A scrap tray on wheels stands under a machine and is pulled out by hand. Give it something to pull.

Datum: the tray's front wall, a 3 mm steel sheet 420 wide, and the floor.
- The wall's rim is at 117. A sheet lid lies 5 mm above it when the tray is in, so nothing may stand above the rim.
- The machine's front panel is 270 ahead of the wall. Its lower edge is at 130, with a lip that reaches 25 back towards the tray.
- The handle must stay behind that panel when the tray is home, yet a gloved hand reaching under the panel should find it.

Pull: up to 300 N to start a full tray. Hot scrap and dust, rough use. Two trays per machine make 300 a year.

The hand comes in low from the front, so the handle is a flat bow that reaches forward from the wall. It stands out 175 mm. Its grip then lies 95 mm behind the panel's face and 70 behind the lip, within reach but out of the way of feet.

One flat bar of S235, 20 x 5, is bent four times into two feet, two legs and a grip. The legs are 180 apart inside, enough for a gloved hand. With 300 N spread over 100 mm of the grip, bending gives at most about 120 MPa, half of the steel's yield.

The feet lie flat on the wall over about 57 mm each, where they are welded. That spreads the pull over thin sheet. With the bar's top edge set at 114, the handle stays under the rim and clear of the lid. Inside bend radii of 8 mm keep the bar from cracking and leave no sharp corners.

The model, in CadQuery:

```python
"""Tray handle. A flat bar whose feet are welded on the tray's front wall, under its rim. It reaches to a finger's length behind the machine's front panel.
The origin lies on the wall's outer face, in the middle of the handle's width, level with the bar's top edge: 114 above the floor. The front is toward -y."""

import cadquery as cq

HANDLE, HANDLE_THICK, HANDLE_BEND, HANDLE_WIDE, HANDLE_REACH, HANDLE_FOOT = 20, 5, 8, 180, 170, 70

half = HANDLE_WIDE / 2
side = [(half + HANDLE_FOOT, 0), (half, 0), (half, -HANDLE_REACH)]
front = [
    (half + HANDLE_FOOT, -HANDLE_THICK),
    (half + HANDLE_THICK, -HANDLE_THICK),
    (half + HANDLE_THICK, -HANDLE_REACH - HANDLE_THICK),
]
profile = side + [(-x, y) for x, y in side[::-1]] + [(-x, y) for x, y in front] + front[::-1]


def at_bend(edge):
    """Whether the edge is at a bend, not at the end of a foot."""
    return abs(edge.Center().x) < half + HANDLE_FOOT - 1


result = (
    cq.Workplane("XY")
    .polyline(profile)
    .close()
    .extrude(-HANDLE)
    # insides of the bends
    .edges("|Z exc (>Y or <Y)")
    .filter(at_bend)
    .fillet(HANDLE_BEND)
    # outsides of the bends
    .edges("|Z and (>Y or <Y)")
    .filter(at_bend)
    .fillet(HANDLE_BEND + HANDLE_THICK)
)
```
